One piece on top of eleven battery cells places the conductors and carries the electronics. Datum: centre of the cells' top, x along the row; sizes in mm.

- Cells at 27 pitch; poles 14 across, 2.6 high, at y ±50. Vents, 22 × 10 at y 0, must blow out at both ends.
- Bars 45 × 30 join poles, at 54 pitch in each row; sense wires run along y ±31.5.
- M5 studs on plates 16 × 14 × 3, tops at height 12 at (−135, 23) and (135, −23), 14 at (93.2, −23); 4.5 N m.
- M3 threads below at (±153.5, ±45).
- Cover sheet at height 10, screwed at (±150, ±69), (−67.5, 69), (13.5, 69). Its openings round the studs begin at y 12.5 (x −147 to −123) and y −12.5 (x 81.2 to 147).
- Boards at height 18, screwed at x −94.5 and 13.5, y −69 and 23; x 61 and 141, y 23 and 69.
- Room 322 in x; flame class V-0; 50,000 yearly.

So many positions on one plane call for a moulding. I choose PC-ABS in V-0, which stays flat over a plate 319 × 154 mm.

The floor is 2 mm thick, below the poles' 2.6 mm, so the bars rest on metal. Its holes are 16 mm wide and leave 1 mm round each pole. Slots of 24 × 12 mm clear the vents, and two walls, 2 mm thick like the floor, form a gas channel 25.5 mm wide, open at both ends. The cover sheet closes it above, and must do so beside the studs too. A channel of 27 mm would reach y ±13.5, while the sheet's openings begin at ±12.5: slits 1 mm wide, 24 and 66 mm long, would let hot gas out at live studs. The channel can't be much narrower than 25.5 mm, because the slots reach ±12 and the walls have a radius at their foot; with the sheet as it stands, slits of 0.25 mm remain and still let hot gas out at the studs. So the sheet's designer must begin both openings at y ±13.2 before a battery is built. The sheet then lies 0.45 mm on each wall and clears the 0.5 mm radius at the foot of the studs' pockets by 0.2 mm.

Bars in a row are 9 mm apart. A 1.2 mm wall stands in each gap, interrupted where the sense wires pass.

Each stud's plate sits in a rectangular pocket with 2 mm walls, which takes the torque. The plate stands 0.3 mm proud, so the nut clamps metal and never plastic, which would creep.

Posts of 6.4 mm with 2.45 mm pilot holes take tapping screws for sheet and boards. The tall ones are also hollow from below, to avoid thick roots that would sink.

CAD program (build123d, mm):

```python
"""Busbar carrier."""

import math
from build123d import *

HALF_W = 210
MOULD_R = 0.5
SIDES = (1, -1)  # right, left
CELLS = 11
CELL_L = 148
CELL_T = 26
POLE_Y = 50
POLE_D = 14
CELL_PAD = 1
FILM = 0.5
CELL_PITCH = CELL_T + CELL_PAD
CELL_XS = [(k - CELLS // 2) * CELL_PITCH for k in range(CELLS)]
GAP_XS = [x + CELL_PITCH / 2 for x in CELL_XS[:-1]]
STRAP_GAP = 0.5
PLATE_X, PLATE_T, PLATE_L = CELL_XS[-1] + CELL_T / 2 + FILM, 10, CELL_L + 2 * (FILM + STRAP_GAP)
BOLT_X = PLATE_X + PLATE_T / 2
BAR = (45, 30)
LINK_T = 2
CELL_BARS = [(x, POLE_Y if k % 2 else -POLE_Y) for k, x in enumerate(GAP_XS)]
CARRIER_T = 2
CARRIER_H = 10
BOARD_POST = 18
STUD_POST = 12
DECK_L, CARRIER_RIM, GAS_CHANNEL, BAR_WALL, BAR_WALL_END = PLATE_L + 4, 1.8, 25.5, 1.2, POLE_Y + BAR[1] / 2 + 4
POST_D, PILOT_D, PILOT_L = 6.4, 2.45, 10
STUD_PLATE = (16, 14)
STUD_PLATE_T = 3
STUD_PROUD = 0.3
STUD_WALL = 2
INNER_ROW = 23
OUTER_ROW = 69
FUSE_PITCH = 41.8
STUDS = [(CELL_XS[0], INNER_ROW, STUD_POST), (CELL_XS[-1], -INNER_ROW, STUD_POST), (CELL_XS[-1] - FUSE_PITCH, -INNER_ROW, STUD_POST + LINK_T)]  # minus, plus, fused plus
CARRIER_SCREWS = [(s * BOLT_X, t * 45) for s in SIDES for t in SIDES]
BARRIER_SCREWS = [(s * 150, t * OUTER_ROW) for s in SIDES for t in SIDES]
CAPSULE_X, CAPSULE_EARS = -27, 81
CAPSULE_SCREWS = [(CAPSULE_X + s * CAPSULE_EARS / 2, OUTER_ROW) for s in SIDES]
TAP_NOTCH = (28.5, 44)
BMS_AT = (-40.5, -23)
BMS_HOLES = [(x, y) for x in (-54, 54) for y in (-46, 46)]
COMM_AT = (101, 46)
COMM_HOLES = [(x, y) for x in (-40, 40) for y in (-23, 23)]
DECK_POSTS = [(at[0] + x, at[1] + y) for at, holes in ((BMS_AT, BMS_HOLES), (COMM_AT, COMM_HOLES)) for x, y in holes]
CLEARANCE = {3: 3.4, 4: 4.5, 5: 5.5}
DOWN = (Align.CENTER, Align.CENTER, Align.MAX)


def tan(degrees):
    return math.tan(math.radians(degrees))


def level(z):
    """Sketch in x and y."""
    return Plane.XY.offset(z)


def to_top(spots, z):
    return [Location((x, y, z)) for x, y in spots]


def to_floor(spots, z):
    return [Location((x, y, z), (180, 0, 0)) for x, y in spots]


def rect(w, h, r=0, u=0, v=0):
    return span(u - w / 2, u + w / 2, v - h / 2, v + h / 2, r)


def span(u0, u1, v0, v1, r=0):
    return [(u0, v0, r), (u1, v0, r), (u1, v1, r), (u0, v1, r)]


def outline(plane, corners, inset=0.0):
    """The face within corners (u, v, radius), moved inward by inset."""
    if sum(a[0] * b[1] - a[1] * b[0] for a, b in zip(corners, corners[1:] + corners[:1])) < 0:
        corners = corners[::-1]
    points, turns, edges = [Vector(c[0], c[1]) for c in corners], [], []
    for k, corner in enumerate(corners):
        a, b = (points[k] - points[k - 1]).normalized(), (points[(k + 1) % len(points)] - points[k]).normalized()
        half = math.atan2(a.cross(b).Z, a.dot(b)) / 2
        way, inward = math.copysign(1, half), Vector(-(a + b).Y, (a + b).X).normalized()
        tip = points[k] + inward * (inset / math.cos(half))
        r = max(corner[2] - way * inset, 0.3) if any(corner[2:]) else 0
        reach = r * abs(math.tan(half))
        turns.append((tip - a * reach, tip + inward * (way * r * (1 / math.cos(half) - 1)), tip + b * reach, r))
    for k, (start, middle, end, r) in enumerate(turns):
        if (start - turns[k - 1][2]).length > 1e-6:
            edges.append(Edge.make_line(turns[k - 1][2], start))
        if r:
            edges.append(Edge.make_three_point_arc(start, middle, end))
    return plane * Face(Wire(edges))


def flank(a, b):
    """The face between two like edges."""
    if a.geom_type == GeomType.LINE:
        return Face(Wire.make_polygon([a @ 0, a @ 1, b @ 1, b @ 0]))
    if (b.arc_center - a.arc_center).cross(a.normal()).length > 1e-6:
        return Face.make_surface_from_curves(a, b)
    return Face.revolve(Edge.make_line(a @ 0, b @ 0), math.degrees(a.length / a.radius), Axis(a.arc_center, (a @ 0 - a.arc_center).cross(a % 0)))


def tapered(wide, narrow, mode=Mode.ADD):
    """The solid between two like outlines, with flat and conical sides."""
    add(Solid(Shell([wide, narrow, *map(flank, wide.edges(), narrow.edges())])), mode=mode)


def prism(corners, plane, start, end, draft=0, inset=0.0, mode=Mode.ADD):
    """Extrudes an outline from start to end; a positive draft narrows it on the way."""
    face, way = outline(plane(start), corners, inset), plane(end).origin - plane(start).origin
    if draft:
        tapered(face, outline(plane(end), corners, inset + way.length * tan(draft)), mode)
    else:
        extrude(face, way.length, dir=way.normalized(), mode=mode)


def turned(profile, mode=Mode.ADD):
    """Revolves (radius, z, corner radius) about z."""
    revolve(outline(Plane.XZ, profile), Axis.Z, mode=mode)


def pattern(shape, places, mode=Mode.ADD):
    with Locations(*places):
        add(shape, mode=mode)


def bosses(places, d, height, draft=2, mode=Mode.ADD):
    """Round bosses whose top, d across, lies at each place."""
    with Locations(*places):
        Cone(d / 2 + height * tan(draft), d / 2, height, align=DOWN, mode=mode)


def cored(places, d, depth, draft=1, r=MOULD_R):
    """Blind holes, d across at each place, as a tapered pin with a rounded tip leaves them."""
    with BuildPart() as pin:
        turned([(0, 0), (d / 2, 0), (d / 2 - depth * tan(draft), -depth, r), (0, -depth)])
    pattern(pin.part, places, Mode.SUBTRACT)


def inside_corners(part, *planes):
    """The sharp hollow edges; with planes, those that lie in one of them."""
    first, found = {}, []
    for face in part.faces():
        for edge in face.edges():
            other = first.setdefault(edge, face)
            if other is not face and (not planes or any(all(abs((edge @ t - plane.origin).dot(plane.z_dir)) < 0.01 for t in (0, 0.4, 1)) for plane in planes)):
                if other.normal_at(edge @ 0.5).cross(face.normal_at(edge @ 0.5)).dot(edge % 0.5) > 0.5:
                    found.append(edge)
    return ShapeList(found)


edge = rect(2 * (PLATE_X + PLATE_T) + 2, DECK_L, 4)
posts = [(BARRIER_SCREWS + CAPSULE_SCREWS, CARRIER_H), (DECK_POSTS, BOARD_POST)]
with BuildPart() as carrier:
    prism(edge, level, 0, CARRIER_H, 1)
    with BuildPart(mode=Mode.SUBTRACT):
        prism(edge, level, CARRIER_H, CARRIER_T, 1, CARRIER_RIM)
        prism(rect(2 * HALF_W, GAS_CHANNEL + 2 * CARRIER_T), level, CARRIER_H, CARRIER_T, -1, mode=Mode.SUBTRACT)  # walls on which the cover sheet lies
        prism(rect(2 * HALF_W, GAS_CHANNEL), level, CARRIER_H, CARRIER_T, 1)  # over the cells' vents, open at both ends
    with BuildPart():
        for x, y in CELL_BARS:  # walls between neighbouring bars
            for ends in ((GAS_CHANNEL / 2 + 1, TAP_NOTCH[0]), (TAP_NOTCH[1], BAR_WALL_END)):
                prism(span(x - BAR_WALL / 2, x + BAR_WALL / 2, *(math.copysign(end, -y) for end in ends)), level, CARRIER_H, CARRIER_T, -1)
        for spots, high in posts:
            bosses(to_top(spots, high), POST_D, high - CARRIER_T, 1)
            for x, y in [spot for spot in spots if abs(spot[1]) == OUTER_ROW]:  # a rib ties these to the rim
                prism(span(x - 0.5, x + 0.5, y, math.copysign(DECK_L / 2 - 1, y)), level, CARRIER_H - 2, CARRIER_T, -1)
        for x, y, high in STUDS:
            prism(rect(*STUD_PLATE, 1, x, y), level, high - STUD_PROUD, CARRIER_T, -1, -STUD_WALL)
    fillet(inside_corners(carrier.part), MOULD_R)
    for spots, high in posts:
        cored(to_top(spots, high), PILOT_D, min(high - 0.9, PILOT_L), 0.5)
    cored(to_floor(DECK_POSTS, 0), POST_D - 3, BOARD_POST - PILOT_L - 1.5)
    for x, y, high in STUDS:
        pocket, floor = rect(*STUD_PLATE, 1, x, y), high - STUD_PLATE_T
        prism(pocket, level, floor, high, -0.5, -0.1, Mode.SUBTRACT)
        prism(pocket, level, 0, floor - CARRIER_T, 1, mode=Mode.SUBTRACT)
        fillet(inside_corners(carrier.part, level(floor - CARRIER_T)).filter_by_position(Axis.X, x - STUD_PLATE[0], x + STUD_PLATE[0]), MOULD_R)
    with BuildSketch():
        with GridLocations(CELL_PITCH, 2 * POLE_Y, CELLS, 2):
            Circle(POLE_D / 2 + 1)
        with GridLocations(CELL_PITCH, 0, CELLS, 1):
            SlotOverall(24, 12, rotation=90)
        with Locations(*CARRIER_SCREWS):
            Circle(CLEARANCE[3] / 2)
    extrude(amount=CARRIER_T, mode=Mode.SUBTRACT)

result = carrier.part
```
